This is the cover of a one-stage gear case, and the motor's front end as well. Measure from the joint face (z = 0, toward the motor positive) and the motor's axis.

The front case's rim is 232 x 164 mm, its middle 15 mm along x. Its M8 screws reach 11 mm past the joint at x 77 and -47, y ±72. Its 6 mm dowels reach 5 mm past the joint at (45, 73) and (-5, -73).

At x 63 the output shaft's tail bearing, 40 x 12, sits at z 1.5 to 13.5 and must float. On the motor axis come a lip seal 35 x 7 from z 10.5, a wave washer 2.2 high, and a bearing 47 x 14 from z 20, also floating. The 17 mm shaft passes through.

The motor frame seats at z 22.5 with a 140 mm pilot, 2.5 long, and four M6 screws at ±59, ±59. Inside the motor, the winding's end begins at z 26.5, with a bore of at least 81 mm, and the rotor at z 38.5. Bearing loads are 2 kN at the tail and 0.75 kN at the motor, tripled at starting. Greased inside, with a gasket in the joint, 0.5 mm thick when clamped; 3,000 a year.

Two shafts 63 mm apart run in this one piece, so both bearing seats are bored in relation to each other and to the dowels. Cast iron keeps their fits when the motor warms the case. It is sand cast, with a 5 mm wall between the chamber and the outside.

The tail seat is 14.5 mm deep, which leaves 1 mm behind the bearing for float. On the motor axis the bores step from 47 to 35 to 26 mm, all open toward the motor, so seal, washer and bearing go in from that side. The motor bearing's hub stands up to z 36.5, inside the motor. Hollows round the two housings keep the casting from becoming a solid block.

A 140 mm recess, 3 mm deep, centres the frame. Two of the M8 threads run right through, 12 mm long. The other two end blind, with 13 mm of thread. The dowel holes are 0.03 mm over size, which leaves m6 dowels about 0.02 mm of play, so the case comes apart again.

CAD program (build123d, mm):

```python
"""Rear case, built from its joint face and the motor's axis.

Names that end in _X are places along the shafts, measured from the front case's mounting face, 53.5 mm before the joint face.
CASE_BOLTS and DOWELS are placed from the middle of the case.
"""

import math
from functools import cache
from build123d import *

AXIS_Z, OUT_Y, CENTRES = 82, 48, 63  # both shafts above the floor; output shaft off the middle; centre distance
MOTOR_Y = OUT_Y - CENTRES
SAND_STOCK = 2
DRAFT, POCKET_DRAFT, CAST_R = 1, 2, 3
EDGE_BREAK = 0.5
PIN_PLAY = 0.03
JOINT_X = 53
GASKET_GAP = 0.5
WALL = 5
BELLY_R, CORNER_R, CASE_BOLT_Y, CASE_BOLT_Z = 68, 10, 62, 72
CASE_BOLTS = [(sy * CASE_BOLT_Y, sz * CASE_BOLT_Z) for sy in (1, -1) for sz in (1, -1)]
DOWELS = [(30, 73), (-20, -73)]
DOWEL_D = 6
DOWEL_OUT = 5.5
DOWEL_BOSS_R = 8
FLANGE_Y = 117
REAR_X = JOINT_X + GASKET_GAP
RIM_T, SCREW_BOSS_H, PAD_H = 9.5, 19.5, 22.5
FAR_BOSS_R, FAR_BOSS_H = 7.5, 12  # round the tips of the far case screws
RECESS, PAD_IN_R, HUB_R, HUB_H, TAIL_BOSS_R, TAIL_BOSS_H, SHAFT_HOLE = 4.5, 66, 30, 36.5, 26, 19, 26
FLANGE_R = 73
LUG = 59
LUG_R = 8
LUGS = [(LUG, LUG), (-LUG, LUG), (-LUG, -LUG), (LUG, -LUG)]
PILOT_D = 140
PILOT_L = 2.5
B6203 = (17, 40, 12)
B6204 = (20, 47, 14)
B6203_X = 55
B6204_X = 73.5
IN_SEAL = (17, 35, 7)
IN_SEAL_X = 64
WAVE_H = 2.2
SEAL_SEAT, WAVE_SEAT, TAIL_SEAT_L = IN_SEAL_X - REAR_X, B6204_X - WAVE_H - REAR_X, B6203_X + B6203[2] + 1 - REAR_X  # in the rear case
TAP_DRILL = {4: 3.3, 5: 4.2, 6: 5, 8: 6.8, 12: 10.2, 16: 14.5}
THREAD_L, DRILL_L = {4: 9, 5: 12, 6: 11, 8: 13}, {4: 11.5, 5: 14.5, 6: 13.5, 8: 15.5}  # blind holes
UP = (Align.CENTER, Align.CENTER, Align.MIN)


def tan(degrees):
    return math.tan(math.radians(degrees))


def polar(r, degrees):
    return r * math.cos(math.radians(degrees)), r * math.sin(math.radians(degrees))


def belt(discs):
    """The outline of a belt round discs (x, y, r), given anticlockwise."""
    pairs = list(zip(discs, discs[1:] + discs[:1]))
    ways = [math.degrees(math.atan2(b[1] - a[1], b[0] - a[0]) - math.acos((a[2] - b[2]) / math.dist(a[:2], b[:2]))) for a, b in pairs]
    with BuildSketch() as outline:
        with BuildLine():
            for k, (a, b) in enumerate(pairs):
                CenterArc(a[:2], a[2], ways[k - 1], (ways[k] - ways[k - 1]) % 360)
                Line(*[Vector(d[:2]) + polar(d[2], ways[k]) for d in (a, b)])
        make_face()
    return outline.sketch


def turned(*corners):
    """A solid of revolution about z through corners (diameter, z), or (diameter, z, corner radius)."""
    with BuildPart() as body:
        with BuildSketch(Plane.XZ) as section:
            with BuildLine():
                Polyline(*[(c[0] / 2, c[1]) for c in corners], close=True)
            make_face()
            for d, z, r in (c for c in corners if len(c) == 3):
                fillet(section.vertices().sort_by_distance((d / 2, z))[0], r)
        revolve(axis=Axis.Z)
    return body.part


def drafted(outline, start, end, draft=DRAFT, edge=0):
    """An outline at z = start, drawn to z = end with draft, its far edge rounded."""
    with BuildPart() as body:
        with BuildSketch(Plane.XY.offset(start)):
            add(outline)
        extrude(amount=end - start, taper=draft)
        if edge:
            fillet(body.faces().sort_by(Axis.Z)[-1 if end > start else 0].edges(), edge)
    return body.part


def disc(r, at=(0, 0)):
    with BuildSketch() as outline:
        with Locations(at):
            Circle(r)
    return outline.sketch


def blind_hole(d, depth, drill=None, drill_depth=None):
    """A hole from z = 0 downward that ends in a drill's point; a tapped one is drilled narrower and deeper."""
    step = [(drill, -depth), (drill, -drill_depth)] if drill else []
    return turned((0, 0), (d, 0), (d, -depth), *step, (0, -(drill_depth or depth) - (drill or d) / 2 * tan(20)))


def faces_at(part, z):
    return part.faces().filter_by(Plane.XY).filter_by_position(Axis.Z, z - 0.01, z + 0.01)


def rim_of(part, z):
    """The outer edges of the largest flat face at z."""
    return faces_at(part, z).sort_by(SortBy.AREA)[-1].outer_wire().edges()


def from_below(places, z=0):
    return [Location((*at, z), (180, 0, 0)) for at in places]


def tapped(m):
    return blind_hole(m, THREAD_L[m], TAP_DRILL[m], DRILL_L[m])


def case_outline(grow=0.0):
    return belt([(side * y, side * z, r + grow) for side in (1, -1) for y, z, r in (
        (CASE_BOLT_Y, -CASE_BOLT_Z, CORNER_R), (OUT_Y, 0, BELLY_R), (CASE_BOLT_Y, CASE_BOLT_Z, CORNER_R))])


def chamber_outline():
    with BuildSketch() as chamber:
        add(case_outline(-WALL - 1))
        with Locations(*CASE_BOLTS):
            Circle(CORNER_R, mode=Mode.SUBTRACT)
        with Locations(*DOWELS):
            Circle(DOWEL_BOSS_R, mode=Mode.SUBTRACT)
        corners = [v for v in chamber.vertices() if any(math.dist((v.X, v.Y), at) < CORNER_R + 0.1 for at in CASE_BOLTS + DOWELS)]
        fillet(corners, CAST_R + 2)
    return chamber.sketch


def motor_flange_outline(grow=0.0):
    return belt([d for at in LUGS for d in ((*at, LUG_R + grow), (0, 0, FLANGE_R + grow))])


def tail_boss(foot, top, edge):
    d = 2 * TAIL_BOSS_R
    web, tip = (RECESS + RIM_T) / 2, d - 2 * abs(top - foot) * tan(POCKET_DRAFT)
    return Pos(CENTRES, 0) * turned((0, web), (d + 7, web), (d + 7, foot), (d, foot, CAST_R), (tip, top, edge), (0, top))


@cache
def rear_case_casting():
    """Built about the motor's axis; parts at the floor of the gear chamber."""
    middle, pad_top, hub_top = Pos(-MOTOR_Y, 0), PAD_H + SAND_STOCK, HUB_H + SAND_STOCK
    with BuildSketch() as hollow:  # round the two bearing housings
        Circle(PAD_IN_R)
        add(belt([(0, 0, HUB_R), (CENTRES, 0, TAIL_BOSS_R)]), mode=Mode.SUBTRACT)
        fillet([v for v in hollow.vertices() if math.hypot(v.X, v.Y) > PAD_IN_R - 0.1 and v.Y], CAST_R + 1)
    with BuildPart() as case:
        with Locations((0, 0, RECESS)):
            Box(3 * FLANGE_Y, 3 * AXIS_Z, RIM_T - RECESS, align=UP)
        add(drafted(motor_flange_outline(), RIM_T, pad_top))
        fillet(case.faces().filter_by(Plane.XY).sort_by(Axis.Z)[1].inner_wires()[0].edges(), CAST_R)
        for at in CASE_BOLTS[:2]:
            add(middle * drafted(disc(FAR_BOSS_R, at), RIM_T, FAR_BOSS_H, POCKET_DRAFT))
        for at in CASE_BOLTS[2:]:
            add(middle * drafted(disc(CORNER_R, at), RECESS, SCREW_BOSS_H))
        add(middle * drafted(case_outline(), RECESS, pad_top), mode=Mode.INTERSECT)
        add(tail_boss(RIM_T, TAIL_BOSS_H, CAST_R))
        add(drafted(hollow.sketch, pad_top, RIM_T, POCKET_DRAFT, CAST_R), mode=Mode.SUBTRACT)
        add(drafted(disc(PAD_IN_R), pad_top, TAIL_BOSS_H, POCKET_DRAFT), mode=Mode.SUBTRACT)
        add(drafted(disc(HUB_R), TAIL_BOSS_H, hub_top, POCKET_DRAFT))
        add(middle * drafted(case_outline(), RECESS, -SAND_STOCK))
        add(middle * drafted(chamber_outline(), -SAND_STOCK, RECESS, POCKET_DRAFT, CAST_R), mode=Mode.SUBTRACT)
        add(tail_boss(RECESS, -SAND_STOCK, 0.5))
        seal, seat = SEAL_SEAT + SAND_STOCK, WAVE_SEAT + SAND_STOCK
        hole, small, large = (d - 2 * SAND_STOCK for d in (SHAFT_HOLE, IN_SEAL[1], B6204[1]))
        add(turned((0, RECESS), (hole - 0.5, RECESS), (hole, seal), (small - 0.6, seal, 2), (small, seat), (large - 1.2, seat, 2), (large, hub_top),
                   (0, hub_top)), mode=Mode.SUBTRACT)
    return case.part


def rear_case_bores():
    """The recess for the frame's pilot; the housing seats of bearing 6204 and of the seal."""
    floor = PAD_H - PILOT_L - 0.5
    return ([(PILOT_D + 1, PAD_H), (PILOT_D, PAD_H - 0.5), (PILOT_D, floor), (2 * PAD_IN_R - 2, floor)],
            [(B6204[1] + 1, HUB_H), (B6204[1], HUB_H - 0.5), (B6204[1], WAVE_SEAT), (IN_SEAL[1] + 1, WAVE_SEAT), (IN_SEAL[1], WAVE_SEAT - 0.5),
             (IN_SEAL[1], SEAL_SEAT), (SHAFT_HOLE, SEAL_SEAT), (SHAFT_HOLE, RECESS - 1)])


recess, seats = rear_case_bores()
with BuildPart() as case:
    add(rear_case_casting())
    split(bisect_by=Plane.XY, keep=Keep.TOP)
    add(turned((0, 2 * HUB_H), (4 * LUG, 2 * HUB_H), (4 * LUG, PAD_H), *recess, (recess[-1][0], HUB_H), *seats, (0, RECESS - 1)), mode=Mode.SUBTRACT)
    with Locations((CENTRES, 0)):  # housing seat of bearing 6203
        add(turned((0, 0), (B6203[1] + 1, 0), (B6203[1], 0.5), (B6203[1], TAIL_SEAT_L), (0, TAIL_SEAT_L)), mode=Mode.SUBTRACT)
    with Locations(*[(*at, PAD_H) for at in LUGS]):
        add(tapped(6), mode=Mode.SUBTRACT)
    with Locations((-MOTOR_Y, 0)):
        with Locations(*CASE_BOLTS[:2]):
            Cylinder(8 / 2, FAR_BOSS_H, align=UP, mode=Mode.SUBTRACT)
        with Locations(*from_below(CASE_BOLTS[2:])):
            add(tapped(8), mode=Mode.SUBTRACT)
        with Locations(*from_below(DOWELS)):
            add(blind_hole(DOWEL_D + PIN_PLAY, DOWEL_OUT + 0.5), mode=Mode.SUBTRACT)
    chamfer(rim_of(case, 0) + rim_of(case, PAD_H), EDGE_BREAK)

result = case.part
```
